- Hand knob for a quarter-turn refrigerant valve, used with gloves. It must show open or shut from a few paces, and stop positively at both.
- Stem: stands 15 mm out of a 2.5 mm plastic panel. From 3 mm out it is knurled, 7.5 mm across, with two flats 5.5 apart that are upright when open.
- Round the stem, a hexagon nut, 21 across flats, stands 3 mm off the panel.
- The panel has an arc-shaped slot round the stem, radii 12.3 to 15.1 mm. It runs from 15 degrees past straight up, clockwise to 15 degrees past straight right. Up is open, right is shut.
- Flat panel reaches 19 mm below the stem's axis. Next knob: 64 mm away.
- Hard twist against a stop: 1 N·m.
- 4,000 a year, two per machine.

To show its state, the knob is a bar: 11.5 mm wide, 28 long, on a 31 mm round skirt. Upright means open, crosswise shut. Small ribs on the bar's sides give a glove some hold.

I mould it in 30% glass-filled nylon, because the stop is part of it. A lug under the skirt, 30 degrees long and 2 mm thick, runs in the panel's 120 degree slot and leaves exactly 90 degrees of travel. It hangs 2.5 mm down and, with the skirt 0.3 mm off the panel, engages 2.2. A 1 N·m twist puts 73 N on its end. Even at the lug's tip that is 73 x 2.5 / 17 mm³, or about 11 MPa in bending at its root.

Underneath, a recess 25.4 mm across and 3.3 deep clears the nut, whose corners measure 24.2. The socket has flats to match the stem and narrows with its draft, so the knurl is tight near the bottom and no screw is needed. Two cored holes beside it keep the bar from being a thick lump that would sink.

The model, in FreeCAD:

```python
"""Knob."""

import math

import FreeCAD as App
import Part
from FreeCAD import Vector

KNOB_D = 31
KNOB_H = 21
KNOB_SKIRT = 6
LUG_R0 = 12.7
LUG_R1 = 14.7
LUG_ANGLE = 30
LUG_H = 2.5
STEM_D = 8
STEM_FLATS = 5.5
KNURL_D = 7.5
GLAND_NUT = 3

Z = Vector(0, 0, 1)


def rounded(width, height, radius, z):
    x, y = width / 2 - radius, height / 2 - radius
    arcs = [
        Part.makeCircle(radius, Vector(cx, cy, z), Z, start, start + 90)
        for cx, cy, start in [(x, y, 0), (-x, y, 90), (-x, -y, 180), (x, -y, 270)]
    ]
    edges = []
    for arc, following in zip(arcs, arcs[1:] + arcs[:1]):
        line = Part.makeLine(arc.Vertexes[-1].Point, following.Vertexes[0].Point)
        edges += [arc, line]
    return Part.Wire(edges)


def sector(r0, r1, start, angle):
    def at(r, a):
        return Vector(r * math.cos(math.radians(a)), r * math.sin(math.radians(a)), 0)

    middle, end = start + angle / 2, start + angle
    return Part.Face(Part.Wire([
        Part.makeLine(at(r0, start), at(r1, start)),
        Part.Arc(at(r1, start), at(r1, middle), at(r1, end)).toShape(),
        Part.makeLine(at(r1, end), at(r0, end)),
        Part.Arc(at(r0, end), at(r0, middle), at(r0, start)).toShape(),
    ]))


scallop = Part.makeCone(5, 5.2, KNOB_SKIRT, Vector(KNOB_D / 2 + 4.5, 0, 0))
scallops = [scallop.rotated(Vector(0, 0, 0), Z, 15 + 30 * i) for i in range(12)]
skirt = Part.makeCone(KNOB_D / 2, KNOB_D / 2 - 0.2, KNOB_SKIRT).cut(scallops)

inset = (KNOB_H - KNOB_SKIRT) * math.tan(math.radians(1.5))
grip = Part.makeLoft(
    [
        rounded(11.5, KNOB_D - 3, 3, KNOB_SKIRT),
        rounded(11.5 - 2 * inset, KNOB_D - 3 - 2 * inset, 3 - inset, KNOB_H),
    ],
    True,
    True,
)
top_edges = [e for e in grip.Edges if all(v.Z > KNOB_H - 0.01 for v in e.Vertexes)]
grip = grip.makeFillet(1.5, top_edges)

# grip ribs
ribs = [
    Part.makeCone(1.1, 0.8, KNOB_H - KNOB_SKIRT - 2, Vector(x, 4.5 * i, KNOB_SKIRT))
    for x in (-5.2, 5.2)
    for i in range(-2, 3)
]
knob = skirt.fuse(grip).multiFuse(ribs).removeSplitter()

recess = Part.Face(rounded(4, KNOB_D - 11, 1, KNOB_H)).extrude(Vector(0, 0, -0.5))
pockets = [
    Part.makeCone(3.2, 2.9, KNOB_H - GLAND_NUT - 2.8, Vector(0, y, GLAND_NUT))
    for y in (-8.6, 8.6)
]
# socket for the stem's flats and knurl
socket_r = KNURL_D / 2 + 0.09
socket_x = (STEM_FLATS + 0.18) / 2
inset = 15 * math.tan(math.radians(0.52))
flats = Part.Face(Part.makePolygon([
    Vector(-socket_x, -STEM_D, 0),
    Vector(socket_x, -STEM_D, 0),
    Vector(socket_x - inset, -STEM_D, 15),
    Vector(-socket_x + inset, -STEM_D, 15),
    Vector(-socket_x, -STEM_D, 0),
])).extrude(Vector(0, 2 * STEM_D, 0))
socket = Part.makeCone(socket_r, socket_r - inset, 15).common(flats)

knob = (
    knob.cut(recess)
    .cut(Part.makeCone(LUG_R0, LUG_R0 - 0.2, GLAND_NUT + 0.3))
    .cut(pockets)
    .cut(socket)
    .cut(Part.makeCone(2.7, 2.5, KNOB_H - 2.8))
)

# stop lug
lug = sector(LUG_R0, LUG_R1, 90 - LUG_ANGLE / 2, LUG_ANGLE).extrude(Vector(0, 0, -LUG_H))

result = knob.fuse(lug).removeSplitter()
Part.show(result)
```
